The bed of a robot track comes in 3 m sections, each with two hollow beams, 80 mm wide and 140 high. I need the end piece that closes a beam and joins it to the next section, or to an end plate.

Measured from the beam's middle, the mating piece has two M12 screws 73 mm outward, 42 mm above and below the middle. Between sections there is also an 8 mm dowel, 90 mm outward and 19 mm below the middle. Keys reach the screws from outside only. A small rib will be welded between the piece and the beam's outer side, midway between the screws.

The joint passes 0.8 kN m of bending in the vertical plane and 4 kN of pull. The sections must meet square and at exact length, though welding distorts them. Both beams and both ends should use the same piece. 360 a year.

Since keys only reach the outside, the flange covers the beam's end and runs on outward as a lug: 143 x 140 mm overall, with 8 mm corners. It is plasma-cut from thicker S355 and finished to 15.9 mm.

Bending pulls on the lower screw, about 112 mm from the upper edge: 0.8 / 0.112 = 7 kN, plus 2 kN of direct pull. The screw sits 33 mm outside the beam. Over half the flange's height that gives 9,000 x 33 / (70 x 15.9² / 6) = about 100 MPa, before the rib helps.

The face is milled after welding, which sets squareness and length. Only then are the 13.5 mm screw holes drilled and the dowel holes reamed to 7.97 for a press fit. There are two dowel holes, 19 mm above and below the middle, so the same flange fits either way up, on both beams and at both ends.

CAD program (CadQuery, mm):

```python
"""Beam flange. Closes the beam, either way up, with its faced side (+z) out; its lug takes the splice screws and a dowel."""

import cadquery as cq

T16 = 15.88
CLEAR = {4: 4.5, 5: 5.5, 6: 6.6, 8: 9, 10: 11, 12: 13.5}
DOWEL_HOLE = 7.97
SEAT_TOP = 1050
SEAT_T = 20
BEAM_X, BEAM_W, BEAM_H = 195, 80, 140
BEAM_Z = SEAT_TOP - SEAT_T - BEAM_H / 2
FLANGE_OUT, SPLICE_X, SPLICE_Z = 298, 268, (BEAM_Z - 42, BEAM_Z + 42)
SPLICE_DOWEL = (285, 941)


def grid(across, along, x=0, y=0):
    """The corners of a rectangular hole pattern; a zero side gives a pair."""
    return sorted({(x + i * across / 2, y + j * along / 2) for i in (-1, 1) for j in (-1, 1)})


result = (
    cq.Workplane("XY", origin=(-BEAM_W / 2, 0, 0))
    .box(FLANGE_OUT - BEAM_X + BEAM_W / 2, BEAM_H, T16, centered=(False, True, False))
    .edges("|Z")
    .fillet(8)
    .faces(">Z")
    .workplane(origin=(0, 0, 0))
    .pushPoints([(SPLICE_X - BEAM_X, z - BEAM_Z) for z in SPLICE_Z])
    .hole(CLEAR[12])
    .faces(">Z")
    .workplane(origin=(0, 0, 0))
    .pushPoints(grid(0, 2 * (SPLICE_DOWEL[1] - BEAM_Z), x=SPLICE_DOWEL[0] - BEAM_X))
    .hole(DOWEL_HOLE)
)
```
